This is the fixed rear cover of a flat gimbal motor, 1,500 a year. Heights run from its bracket face; angles start at the lead exit.

- Bracket: six M4 screws, 56 mm circle, from 30°.
- Encoder board: 49 mm across, 1 mm thick, inner side at 3 mm. Six M2 cap screws, heads 3.8 mm wide and 2 mm high, 46.5 mm circle, from 30°. Chip at the centre.
- Stator carrier: face at 8 mm, 49.96 mm spigot back to 6.4 mm. Six M3 threads, 55 mm circle, from 0°; a 2 mm pin, 56 mm circle, at 15°, reaches back to 5 mm.
- Turning nut: 42 mm across, from 5 mm inward.
- Wires and splices: between 64 and 80 mm diameter, back to 5 mm. Three 0.9 mm leads leave 37 mm from the axis.
- Rotor: 90 mm across, from 8.7 mm.

It carries 4.11 N m and a 49 N side load 37 mm from the bracket. Dry use.

The neighbours set a thickness of 8 mm, and nearly every feature is round, so I turn it from 6061-T6 bar, then mill and drill. At 1,500 a year a casting die isn't worth its price. It is anodised black.

A 49.5 mm recess, 3 mm deep, takes the board, with 4.2 mm reliefs for its screw heads. The 2 mm cap heads end flush with the bracket face, so a board 0.1 mm too thick would hold the bracket off. M2 pan heads, 1.6 mm high and 4 mm wide, fit the same reliefs and leave 0.4 mm; use those. The screws must be 4 mm long, as 5 mm ones would hit the carrier's spigot. The 42.5 mm opening clears the nut by 0.25 mm all round. In the inner face a 50 mm bore, 2 mm deep, centres the carrier.

The wires get a trough from 63 to 87 mm diameter, which leaves a 2 mm web and a 1.5 mm rim. The leads pass a 15.5 x 9 mm window in that web.

The M3 heads are 3 mm high and sit in counterbores 3.4 mm deep, so the bracket lies flat. The M4 threads use the full 8 mm; the bracket's screws must stop at 7.5 mm, short of the carrier. The pin's hole is 2.1 mm wide, because the spigot already centres the part.

The model, in build123d:

```python
"""Base."""

import math
from build123d import *

MOTOR_D = 90
BREAK = 0.2  # broken edge
LEAD_IN = 0.3
TAP_CHAMFER = 0.1
BASE_T = 8
BASE_CHAMFER = 0.5
RECESS_D, RECESS_DEPTH = 49.5, 3
OPENING_D = 42.5
PILOT_D, PILOT_DEPTH = 50, 2
TROUGH_ID, TROUGH_OD, BASE_WEB = 63, 87, 2  # room for the leads and their splices
SCREWS = 6
SCREW_CLEAR = 3.4
SCREW_HEAD_H = 3
BASE_SCREW_PCD, COUNTERBORE_D = 55, 6.2
COUNTERBORE_DEPTH = SCREW_HEAD_H + 0.4  # DIN 974-1: the heads stay under the mounting face
MOUNT_M, MOUNT_PCD, MOUNT_ANGLE = 4, 56, 30  # for screws that enter 7.5 at most
SENSOR_M, SENSOR_PCD, SENSOR_RELIEF_D = 2, 46.5, 4.2  # the reliefs take ISO 4762 and ISO 7045 M2 heads
WINDOW_L, WINDOW_W, WINDOW_R, WINDOW_AT = 15.5, 9, 3, 37
DOWEL_L = 6
DOWEL_SLIP_D = 2.1
DOWEL_DEPTH, DOWEL_ROOM = DOWEL_L / 2, 0.6
BASE_DOWEL_ANGLE = 15
UP = (Align.CENTER, Align.CENTER, Align.MIN)
DOWN = (Align.CENTER, Align.CENTER, Align.MAX)


def polar(r, degrees):
    return r * math.cos(math.radians(degrees)), r * math.sin(math.radians(degrees))


def rims(part, *places):
    """The round edges about the axis, each given as (diameter, z)."""
    return [e for e in part.edges().filter_by(GeomType.CIRCLE) if math.hypot(e.arc_center.X, e.arc_center.Y) < 1e-3
            and any(abs(2 * e.radius - d) < 1e-3 and abs(e.arc_center.Z - z) < 1e-3 for d, z in places)]


def face_at(z, up):
    """A plane to drill from: its normal points along +Z if up is 1, along -Z if it is -1."""
    return Plane((0, 0, z), x_dir=(1, 0, 0), z_dir=(0, 0, up))


def hole_circle(z, up, pcd, count, angle=0):
    return [face_at(z, up).location * Pos(*polar(pcd / 2, up * (angle + k * 360 / count))) for k in range(count)]


with BuildPart() as base:
    Cylinder(MOTOR_D / 2, BASE_T, align=UP)
    Cylinder(RECESS_D / 2, RECESS_DEPTH, align=UP, mode=Mode.SUBTRACT)
    Cylinder(OPENING_D / 2, BASE_T, align=UP, mode=Mode.SUBTRACT)
    with Locations((0, 0, BASE_T)):
        Cylinder(PILOT_D / 2, PILOT_DEPTH, align=DOWN, mode=Mode.SUBTRACT)
    chamfer(rims(base, (MOTOR_D, 0)), BASE_CHAMFER)
    chamfer(rims(base, (MOTOR_D, BASE_T), (RECESS_D, 0), (OPENING_D, RECESS_DEPTH)), BREAK)
    chamfer(rims(base, (PILOT_D, BASE_T)), LEAD_IN)
    with BuildSketch(Plane.XY.offset(BASE_WEB)):  # trough
        Circle(TROUGH_OD / 2)
        Circle(TROUGH_ID / 2, mode=Mode.SUBTRACT)
    extrude(amount=BASE_T, mode=Mode.SUBTRACT)
    chamfer(rims(base, (TROUGH_ID, BASE_T)), LEAD_IN)
    with BuildSketch():  # counterbores and the reliefs for the encoder board's screws, open to the recess
        with PolarLocations(BASE_SCREW_PCD / 2 - COUNTERBORE_D / 2, SCREWS):
            SlotCenterToCenter(COUNTERBORE_D, COUNTERBORE_D)
        with PolarLocations(SENSOR_PCD / 2, SCREWS, MOUNT_ANGLE):
            Circle(SENSOR_RELIEF_D / 2)
    extrude(amount=RECESS_DEPTH, mode=Mode.SUBTRACT)
    with BuildSketch():  # lead window
        with Locations((WINDOW_AT, 0)):
            RectangleRounded(WINDOW_W, WINDOW_L, WINDOW_R)
    extrude(amount=BASE_WEB, mode=Mode.SUBTRACT)
    with Locations(hole_circle(0, -1, BASE_SCREW_PCD, SCREWS)):
        CounterBoreHole(SCREW_CLEAR / 2, COUNTERBORE_D / 2, COUNTERBORE_DEPTH)
    with Locations(hole_circle(0, -1, MOUNT_PCD, SCREWS, MOUNT_ANGLE)):
        CounterSinkHole(MOUNT_M / 2, MOUNT_M / 2 + TAP_CHAMFER, BASE_T, 90)
    with Locations(hole_circle(RECESS_DEPTH, -1, SENSOR_PCD, SCREWS, MOUNT_ANGLE)):
        Cylinder(SENSOR_M / 2, BASE_T, align=DOWN, mode=Mode.SUBTRACT)
    with Locations(hole_circle(BASE_T, 1, MOUNT_PCD, 1, BASE_DOWEL_ANGLE)):
        CounterSinkHole(DOWEL_SLIP_D / 2, DOWEL_SLIP_D / 2 + LEAD_IN, DOWEL_DEPTH + DOWEL_ROOM, 90)

result = base.part
```
